- Displaces up to 30 mL of water or ethanol a stroke in a hand dispenser, about 100 strokes a day.
- Heights from its lower face, pump pressed down.
- Cylinder: borosilicate glass, honed to 22 mm, straight from -0.2 to 161.8 mm. Stroke 78.9 mm.
- It lands on three pads, 4 mm across, 8 mm from the axis. Little liquid may stay under it.
- Connector: sits on its top at 180.8 mm. Six sprung fingers reach down outside and hook inwards by 0.5 mm, pulling up on a 45° face that starts 7 mm below the top.
- It must seal at 0.5 bar with at most 6 N of drag, and run freely from 15 to 40 °C.
- A careless push puts 50 N on it.
- At most 200 g, to keep the bottle steady.
- 10,000 a year.

With only 6 N of drag allowed, I leave out a wiping seal. The piston itself fits the glass with 0.015 mm of play and runs on a film of liquid.

That play rules out plastic: PP would grow 22 x 0.00012 x 20 = 0.05 mm between 20 and 40 °C and seize. Alumina and borosilicate differ by about 0.002 mm. The blank is pressed isostatically, fired, then ground to suit its own cylinder.

- **Hollow:** a 16 mm bore leaves 3 mm walls and a 4 mm floor, and the piston weighs about 130 g. Solid, it would weigh 68.6 cm³ x 3.9 = 268 g.
- **Strength:** 50 N on the 145 mm² left at the groove is 0.3 N/mm².
- **Length:** 180.8 mm. At full lift 83 mm is still in the straight bore, which guides it and keeps the leak path long.
- **Lower face:** flat, so little liquid stays under it.
- **Top:** a groove 0.5 mm deep with a 45° upper flank for the fingers, and a 2 mm long chamfer that spreads them.

The model, in CadQuery:

```python
"""Piston. Hollow alumina plunger that floats in the bore on a film of liquid"""

import cadquery as cq

BORE, PISTON_PLAY = 22, 0.015  # piston and cylinder are a matched pair
BASE_H = 49
FLOOR = 43.5
PAD_H = 0.2
HOUSING_SEEN = 165
RING_H = 14.5
PUSHER_GAP = 1.5
TRIM = 2.5
BUSH_DECK = 3
PISTON_WALL = 3
PISTON_GROOVE = 0.5
GROOVE_AT = 7
RING_Z = BASE_H + HOUSING_SEEN
PUSHER_Z = RING_Z + RING_H + PUSHER_GAP
PISTON_TOP = PUSHER_Z - TRIM - BUSH_DECK
PISTON_H = PISTON_TOP - FLOOR - PAD_H

r, top, flank = (BORE - PISTON_PLAY) / 2, PISTON_H, PISTON_H - GROOVE_AT
root = r - PISTON_GROOVE

result = (
    cq.Workplane("XZ")
    .polyline([
        (0, 0), (r - 0.3, 0), (r, 0.3),
        (r, flank - 4), (root, flank - 3.5), (root, flank - PISTON_GROOVE), (r, flank),
        (r, top - 2), (r - 0.8, top), (r - PISTON_WALL, top),
        (r - PISTON_WALL, 5), (r - PISTON_WALL - 1, 4), (0, 4),
    ])
    .close()
    .revolve(360, (0, 0, 0), (0, 1, 0))
)
```
